This cover closes the cell's bay in the back of a hand-held pipette and continues the handle's curved skin. Measure in mm from the seat of the lower screw boss, y to the back and z up.

- Opening: 26.5 wide, 56 high, corners 6 at y 47, centred at z 23. It narrows forward by 0.6° a side.
- Bosses for 2.2 tapping screws, on the centreline and pointing back: seats at (y 0, z 0) and (y 29, z 45.5).
- Handle's skin on the centreline: about y 8 at z 0, y 26 at z 23, y 38 at z 45.5.
- Cell: a soft lithium-polymer pouch, 25 × 35 and 8 thick, its back leaning 30° rearward and passing y 15 at z 23. A foam pad in front of it is squeezed by 1 mm, and the cover must hold it so.

Users open it only to change the cell. It is wiped with 70% ethanol and never autoclaved. 6,000 a year.

The cover has to fill a curved opening, reach two seats well below the skin, and hold a leaning cell. I mould it in PP, which stands ethanol, as a 1.8 mm shell that follows the handle's skin, with 0.2 mm clear all round.

At each boss a well runs down from the skin to the seat. It is about 5 mm wide inside, so the screw's head sinks out of the hand's way, and its floor is 1.5 mm thick with a 2.5 mm hole. Both wells lie parallel to the direction in which the cover is put on. The mould opens that way too and needs no slides.

Two ribs, about 1 mm thick and 24 mm high, stand 14 mm apart inside. Their ends are cut along the cell's 30° lean, so they meet its back flat and keep the pad squeezed. They bridge up to about 10 mm that would otherwise need a second pad. As drawn, though, they bear on the soft pouch with bare ends only about 1 mm wide, which can dent or cut it when it swells or the pipette is dropped, and a damaged cell can catch fire. Before the cover is made, both ribs must end 1 mm short of the cell's back, and every cell, spares too, needs a polycarbonate plate 22 × 30 × 1 mm with rounded edges taped to its back to spread their load.

CAD program (build123d, mm):

```python
"""Battery cover. Two screw wells seat on the bay's bosses, and two ribs hold the cell on its pad.
Drawn in its place on the pipette: the brief's datum, the lower boss's seat, is at x 0, y 33, z 253.5."""

from functools import cache
from math import cos, hypot, radians, sin, sqrt, tan
from build123d import *

DRAFT = 0.6
WALL = 1.8
PLAY = 0.2
SCREW_HOLE = 2.5
HEAD_ROOM = 4.8
ROWS = [(64, 13.4, -24.5, 13.6, 0, 1), (86, 13.7, -25.5, 13.9, 0, 1), (108, 14, -26.5, 14.2, 0, 1), (130, 14.3, -27.5, 14.5, 0, 1),
        (152, 14.6, -28.5, 14.8, 0, 1), (174, 14.9, -29.5, 15.1, 0.1, 0.9), (195, 15.3, -30.5, 15.8, 0.45, 0.6), (215, 16.3, -31.5, 18.5, 0.85, 0.1),
        (233, 19.3, -34, 26, 1, 0.1), (250, 21.8, -30, 38, 0.9, 0.4), (267, 22.2, -20, 52, 0.7, 0.7), (284, 22, -10, 64.5, 0.5, 0.8),
        (302, 21.5, 0, 72.5, 0.6, 0.8), (322, 20.5, 10, 78, 0.7, 0.8), (342, 19, 20, 83, 0.7, 0.8)]
GRIP_Z, CREASE_Y, CREASE_R, EDGE_R = 113, -13, 100, 2.8  # height of the grip's foot, y and bend of the handle's widest line, radius of its edges
LEAN = 30
PANEL = Plane((0, 13, 268.5), x_dir=(1, 0, 0), z_dir=(0, -cos(radians(LEAN)), sin(radians(LEAN))))
PANEL_SIDE = Plane(PANEL.origin, x_dir=PANEL.y_dir, z_dir=(1, 0, 0))
CROWN_R = 120
BEND_V = -17
BEND_R = 60
BEND_ARC = 31
CREASE_W = -14
CELL = (25, 35, 8)
BAY_W = -16.5
BAY_B = 26.5
BAY_Z = 276.5
BAY_H = 56
LID_SCREWS = [(33, 253.5), (62, 299)]
CONTACT_Z = 291
CUT, KEEP = Mode.SUBTRACT, Mode.INTERSECT


def slab(plane, outline, thickness, mode=Mode.ADD):
    """An outline extruded evenly to both sides of its plane."""
    with BuildSketch(plane) as section:
        Polygon(*outline, align=None)
    extrude(section.sketch, thickness / 2, both=True, mode=mode)


def posts(places, d, start, end, mode=Mode.ADD, taper=DRAFT, plane=Plane.XY):
    """Round posts or holes, d across at start, that narrow toward end."""
    with BuildSketch(plane.offset(start)) as section:
        with Locations(*places):
            Circle(d / 2)
    extrude(section.sketch, end - start, taper=taper, mode=mode)


def blocks(places, size, start, end, mode=Mode.ADD, taper=DRAFT, plane=Plane.XY):
    """Rectangular ribs or pockets, of that size at start, that narrow toward end."""
    with BuildSketch(plane.offset(start)) as section:
        with Locations(*places):
            Rectangle(*size)
    extrude(section.sketch, end - start, taper=taper, mode=mode)


def pair(x, y=0):
    return [(-x, y), (x, y)]


def mirrored(half):
    return [*half, *[(-x, y) for x, y in reversed(half)]]


def crease(z):
    """The y of the handle's widest line: upright along the grip, then bending over to run with the display."""
    lean, at = radians(LEAN), PANEL.from_local_coords((0, 0, CREASE_W))
    start = at.Z - (at.Y - CREASE_Y) / tan(lean) - CREASE_R * tan(lean / 2)
    rise = min(max(z - start, 0), CREASE_R * sin(lean))
    return CREASE_Y + CREASE_R - sqrt(CREASE_R**2 - rise**2) + max(z - start - rise, 0) * tan(lean)


def arch(z, half, y, crown, full):
    """Half a section, from its widest line at y to its crown. full: 0 is an ellipse, 1 a rounded square. The sides lean in for draft."""
    rise = 0.63 + 0.37 * full
    side = [(half, 0), (half - 0.04 * rise * abs(crown - y), rise), (half * (1 + full) / 2, 1.6 - rise / 2)]
    return Edge.make_bezier(*[(x, y + k * (crown - y), z) for x, k in mirrored(side)])


@cache
def over_deck(drop=0.0):
    """The room over the crowned control face, which runs down past the display and curves out to the ejector button."""
    with BuildPart() as room:
        with BuildLine(PANEL_SIDE):
            Line((90, 0), (BEND_V, 0))
            bend = JernArc((BEND_V, 0), (-1, 0), BEND_R, -BEND_ARC)
            Line(bend @ 1, bend @ 1 + (bend % 1) * 35)
        with BuildSketch(Plane(PANEL.from_local_coords((0, 90, -drop)), x_dir=(1, 0, 0), z_dir=-PANEL.y_dir)):
            Rectangle(60, 80)
            with Locations((0, -CROWN_R)):
                Circle(CROWN_R, mode=CUT)
        sweep()
    return room.part


@cache
def handle(inset=0.0):
    """The handle's outer body or, with an inset, the room inside a wall of that thickness."""
    sections = []
    for k, (z, half, front, back, full_front, full_back) in enumerate(ROWS):
        below, above = ROWS[max(k - 1, 0)], ROWS[min(k + 1, len(ROWS) - 1)]
        side, fore, aft = (inset * hypot(1, (above[i] - below[i]) / (above[0] - below[0])) for i in (1, 2, 3))
        sections.append(Face(Wire([arch(z, half - side, crease(z), front + fore, full_front), arch(z, half - side, crease(z), back - aft, full_back)])))
    with BuildPart() as body:
        loft(sections)
        add(over_deck(inset), mode=CUT)
        with BuildSketch(PANEL_SIDE):
            with BuildLine():
                end = ThreePointArc((56.5 - inset, 4), (62.5 - inset, -14), (64 - inset, -42))
                Polyline(end @ 1, (100, -42), (100, 4), end @ 0)
            make_face()
        extrude(amount=30, both=True, mode=CUT)
        lofted = body.faces().filter_by(GeomType.BSPLINE).edges()
        trimmed = body.faces().filter_by(lambda f: f.geom_type in (GeomType.CYLINDER, GeomType.TORUS)).edges()
        fillet([e for e in trimmed if e in lofted or e.center().Z > CONTACT_Z], EDGE_R - inset)
        slab(Plane.YZ, [(-31, 0), (20, 0), (20, GRIP_Z + inset), (-19, GRIP_Z + inset), (-31, GRIP_Z + 3.5 + inset)], 40, CUT)
    return body.part


@cache
def bay(grow=0.0):
    """The cell's bay, open to the back."""
    with BuildPart() as room:
        with BuildSketch(Plane.XZ.offset(-80)):
            with Locations((0, BAY_Z)):
                RectangleRounded(BAY_B + 2 * grow, BAY_H + 2 * grow, 6 + grow)
        extrude(amount=70, taper=DRAFT)
        split(bisect_by=PANEL.offset(BAY_W + grow), keep=Keep.BOTTOM)
    return room.part


back = BAY_W - 2 - CELL[2]
with BuildPart() as fittings:
    blocks(pair(7, BAY_Z - 3), (1.4, 24), -75, -30, plane=Plane.XZ, taper=0.5)
    split(bisect_by=PANEL.offset(back), keep=Keep.BOTTOM)
    for y, z in LID_SCREWS:
        posts([(0, z)], HEAD_ROOM + 2.6, -y - 14, -y, plane=Plane.XZ)
    add(handle(WALL / 2), mode=KEEP)
with BuildPart() as cover:
    add(handle())
    add(bay(-PLAY), mode=KEEP)
    add(handle(WALL), mode=CUT)
    add(fittings.part)
    for y, z in LID_SCREWS:
        posts([(0, z)], HEAD_ROOM + 0.3, -y - 14, -y - 1.5, CUT, plane=Plane.XZ)
        posts([(0, z)], SCREW_HOLE, -y - 2, -y, CUT, 0, Plane.XZ)

result = cover.part
```
